The thrust bearing of our levitated pump has a steel disc spinning between two ring magnets. Design the distance piece that sets the space between those magnets.

Measure downward from the upper magnet's flat pole face. The disc is 80 mm across and 8 mm thick, with 0.4 mm of air wanted above and below it. The lower magnet's pole face therefore lies at 8.8 mm. That magnet offers a seat 2 mm lower, at 10.8 mm, round a spigot 81.9 mm across.

The disc turns at 27,000 rpm and can shift 0.15 mm sideways when it lands. Three bundles of leads pass outside, in ways that start 43 mm from the axis and are open out to the column's 112 mm bore.

All of the magnets' clamping force goes through this piece, at worst 26 kN. No magnetic flux may. Purge nitrogen, up to 80 °C, and the pumped chlorine whenever the purge stops. 500 a year.

Height is what matters here: 8 mm of disc, two gaps of 0.4 mm and the 2 mm step make 10.8 mm. The ring is turned from tube.

It must not be magnetic steel. That would join the two magnets round the outside of the disc, and flux would take that path instead of crossing the gaps. Aluminium 6061-T6 is non-magnetic and stiff enough: the wall has 801 mm², so 26 kN shortens it by 10.8 × 32 / 70,000 = 0.005 mm, little beside 0.8 mm of total gap. On the end faces, within their 0.5 mm chamfers, the pressure is about 50 MPa.

Bare aluminium corrodes in chlorine once there is any moisture, so the ring as drawn still needs a coat: 0.02 mm of high-phosphorus electroless nickel all over, which is non-magnetic. Turn the ring to 10.76 mm, so that it is 10.8 mm high when plated. The bore then keeps 0.06 mm of play on the spigot.

The 82 mm bore locates on the spigot and passes the disc with 1 mm all round, well over its 0.15 mm of sideways travel. At 88 mm outside, the ring covers only the first 1 mm of the lead ways and leaves 12 mm to the column's bore.

CAD program (CadQuery, mm):

```python
"""Gap ring. z = 0 is its lower end, on the lower magnet's seat; z points up, to the upper pole face at 10.8.

The _Z constants are heights in the whole pump; only their differences count here.
"""

import cadquery as cq

MAGNET_GAP = 0.4
UPPER_POLE_Z = 78
DISC_T = 8
DISC_Z = UPPER_POLE_Z - MAGNET_GAP - DISC_T
LOWER_POLE_Z = DISC_Z - MAGNET_GAP
GAP_RING_R, GAP_RING_Z = (41, 44), LOWER_POLE_Z - 2


def ring(inner, outer, height, edge=0.5):
    return (
        cq.Workplane("XY")
        .circle(outer)
        .circle(inner)
        .extrude(height)
        .edges("%CIRCLE")
        .chamfer(edge)
    )


result = ring(*GAP_RING_R, UPPER_POLE_Z - GAP_RING_Z, 0.5)
```
